A drone's slide-in battery has a tray with its cell and charger, and this piece closes it for good. The datum is the tray's rim, 28.2 mm wide and 74 mm long, and its front face. The cell rises 4.0 mm above the rim and may swell with age. Holes of 1.6 mm, 2.9 mm deep, wait at 10 mm either side of the middle: 4.1 mm from the front at rim height, and 67.7 mm from the front, 2.0 mm below it, under a 0.8 mm charger board that has the same two holes right through it and has to be held down. A 6.4 x 3.8 mm battery socket in front, a 7.5 x 2.5 mm USB socket at the tail and a small lamp beside it, 6.2 mm right of the middle as seen from the tail, all lie across the rim. The drone's bay is 28.8 mm wide and 6.3 mm high above the rim, with its upper corners filled by 2.4 mm at 45°. Customers will try to force it in upside down. 200,000 a year.

Customers mustn't get at the cell, so I weld lid to tray by ultrasound. That calls for the same ABS on both sides and a flat rim, with a fine ridge to melt that isn't drawn.

The lid is a shallow injection-moulded cup, 6.15 mm high with 1.0 mm walls. That leaves 0.15 mm under the bay's roof, and 1.15 mm over the cell for swelling. Its long upper edges are cut off at 45° by 2.2 mm to pass the filled corners. Upside down, the tray's square edges meet those corners and the battery stops at the mouth.

Four posts hang from the roof and end in 1.4 mm pins, which locate the lid in the tray before welding. The rear two reach lower and press on the charger board, which saves its screws. Battery socket, USB socket and lamp each get half an opening in the rim, so neither half of the case needs a slide for them.

The model, in CadQuery:

```python
"""Battery lid, the way up that it sits in the drone. The tray's rim is z = 10.7; its front face is y = 18.2 and looks to the drone's nose, +y."""

import math
import cadquery as cq

THIN = 1.0  # inner mouldings and covers
DRAFT = 0.75
PLAY = 0.1  # a side, between mouldings that run or nest
BOSS_D = 3.6
REAR_ARM_Z = 5
ARM_LIFT = 0.4
FLOOR = REAR_ARM_Z - ARM_LIFT
SMALL_BOARD_T = 0.8
PACK = [(14.1, 18.2, 1), (14.1, -55, 1), (0, -56.9, 11)]
PACK_Z = (FLOOR + PLAY, 16.85)
PACK_SEAM = 10.7
PACK_LEAN = 0.8
PACK_KEY = 2.2
PACK_PINS, PACK_PIN_D, PACK_PIN_H = [(10, 14.1), (10, -49.5)], 1.4, 2.6
CHARGER_Z = 8.7
CHARGE_LAMP = (6.2, -52.2)
PINHOLE = 1.2
USB, USB_FRONT = (7.5, 5, 2.5), -55.3  # USB micro-B: wide, deep, high
PACK_SOCKET_NOSE = (6.4, 3.8)
FAR = 60  # reach of cutters that run right through


def lean(height, draft=DRAFT):
    return abs(height) * math.tan(math.radians(draft))


def both(half):
    """A whole outline from its right half."""
    return [*half, *[(-x, y, blend) for x, y, blend in half[::-1] if x]]


def outline(points, z=0, inset=0):
    """The wire through the clockwise corners at height z, drawn in by inset, each corner blended."""
    spots, count = [cq.Vector(x, y, 0) for x, y, _ in points], len(points)
    blends = [blend for _, _, blend in points]
    inward = [cq.Vector(0, 0, -1).cross(spots[k] - spots[k - 1]).normalized() for k in range(count)]
    spots = [p + (a + b) * (inset / (1 + a.dot(b))) for p, a, b in zip(spots, inward, inward[1:] + inward[:1])]
    sides = []
    for k in range(count):
        run = spots[k] - spots[k - 1]
        step = run.normalized() * min(1, 0.9 * run.Length / (blends[k - 1] + blends[k]))
        sides.append((spots[k - 1] + step * blends[k - 1], spots[k] - step * blends[k]))
    sketch = cq.Workplane("XY", origin=(0, 0, z)).moveTo(sides[0][0].x, sides[0][0].y)
    for k, (_, end) in enumerate(sides):
        after = sides[(k + 1) % count][0]
        sketch = sketch.lineTo(end.x, end.y).bezier([(p.x, p.y) for p in (end, spots[k], after)])
    return sketch.close().val()


def pack_skin(wall=0):
    """The battery's lid as a solid, or the room a wall inside it."""
    far = PACK_Z[1] - wall
    end = [(x, y + PACK_LEAN * (y < 0), blend) for x, y, blend in PACK]
    rim = outline(both(PACK), PACK_SEAM, wall)
    top = outline(both(end), far, wall + lean(far - PACK_SEAM))
    skin = cq.Workplane(obj=cq.Solid.makeLoft([rim, top], True))
    edge = PACK[0][0] - lean(far - PACK_SEAM) - PACK_KEY - wall * (math.sqrt(2) - 1)
    for side in (1, -1):
        key = (
            cq.Workplane("XZ")
            .polyline([
                (side * (edge - 1), far + 1),
                (side * (edge + 2 * PACK_KEY), far + 1),
                (side * (edge + 2 * PACK_KEY), far - 2 * PACK_KEY),
            ])
            .close()
            .extrude(FAR, both=True)
        )
        skin = skin.cut(key)
    return skin


def port(width, height, x, z, start, end):
    """A cutter along y, centred on x and z."""
    return cq.Workplane("XY", origin=(x, start, z)).box(width, end - start, height, centered=(True, False, True))


def make_battery_lid():
    roof = PACK_Z[1] - THIN
    lid = pack_skin().cut(pack_skin(THIN))

    # Openings for the battery's two sockets and its charge lamp, across the seam.
    tail = (PACK[2][1] - 1, USB_FRONT + 1.5)
    lid = (
        lid.cut(port(PINHOLE, PINHOLE, CHARGE_LAMP[0], PACK_SEAM, *tail))
        .cut(port(PACK_SOCKET_NOSE[0] + 2 * PLAY, PACK_SOCKET_NOSE[1] + 2 * PLAY, 0, PACK_SEAM, PACK[0][1] - 1.5, PACK[0][1] + 1))
        .cut(port(USB[0] + 4 * PLAY, USB[2] + 4 * PLAY, 0, CHARGER_Z + SMALL_BOARD_T + USB[2] / 2, *tail))
    )

    for (x, y), foot, seat in zip(PACK_PINS, (PACK_SEAM, CHARGER_Z + SMALL_BOARD_T), (PACK_SEAM, CHARGER_Z)):
        tip = seat - PACK_PIN_H + 0.6
        r = (BOSS_D - 1) / 2
        for side in (1, -1):
            boss = cq.Solid.makeCone(r, r + lean(roof - foot), roof - foot, cq.Vector(side * x, y, foot))
            pin = cq.Workplane("XY", origin=(side * x, y, tip)).circle(PACK_PIN_D / 2).extrude(foot - tip)
            lid = lid.union(cq.Workplane(obj=boss)).union(pin)
    return lid


result = make_battery_lid()
```
